Please design the layer that carries heat from an LED board to the aluminium plate beneath it, in the illuminator of a gel viewer.

Board and plate are both 150 × 152 mm with 3 mm corner radii. Four M3 × 8 screws clamp the stack to standoffs; measured from the centre, they stand at ±44 mm along the 150 mm side and ±57 mm along the 152 mm side. The board is 1.6 mm thick and the plate 1.5 mm. The board's underside is bare laminate, without copper or solder joints, but neither face is perfectly flat.

The LEDs are spread over nearly the whole board and draw 9 strings × 25 mA × 24 V = 5.4 W; count all of it as heat. The unit works in rooms up to 40 °C, for hours at a time. No liquid reaches this space. We build 1,500 units a year with one such layer in each.

Two large, slightly uneven faces held by only four screws would touch in patches and leave air between them. A soft silicone sheet fills those gaps, and it withstands the warmth of long runs.

It is 0.5 mm thick. With a conductivity of about 1 W/mK, the mean drop across it is 5.4 W × 0.0005 m / (1 × 0.0228 m²) = 0.12 K, so a thinner or costlier grade would gain almost nothing. The screws keep 8 − 1.6 − 0.5 − 1.5 = 4.4 mm of thread in the standoffs.

The pad covers the full 150 × 152 mm, because the LEDs reach almost to the board's edges and each needs a path straight down. The four holes are 3.4 mm across, which leaves 0.2 mm round an M3 screw, so the soft sheet is not dragged into the thread.

Die cutting suits a flat, soft part: one stroke makes the outline and the holes.

The model, in FreeCAD:

```python
"""Thermal pad."""

import FreeCAD as App
import Part
from FreeCAD import Vector


def grid(xs, ys):
    return [(x, y) for x in xs for y in ys]


def both(value, about=0):
    return about - value, about + value


LED_L = 150
LED_W = 152
PAD_T = 0.5
LED_SCREWS = grid(both(44), both(57))
length = LED_L
width = LED_W
thickness = PAD_T
radius = 3
holes = LED_SCREWS
hole_d = 3.4

pad = Part.makeBox(length, width, thickness, Vector(-length / 2, -width / 2, 0))
corners = [e for e in pad.Edges if abs(e.CenterOfMass.z - thickness / 2) < 1e-6]
pad = pad.makeFillet(radius, corners)

# The cutters stand 1 mm proud of both faces
drills = [
    Part.makeCylinder(hole_d / 2, thickness + 2, Vector(x, y, -1))
    for x, y in holes
]

result = pad.cut(drills)
Part.show(result)
```
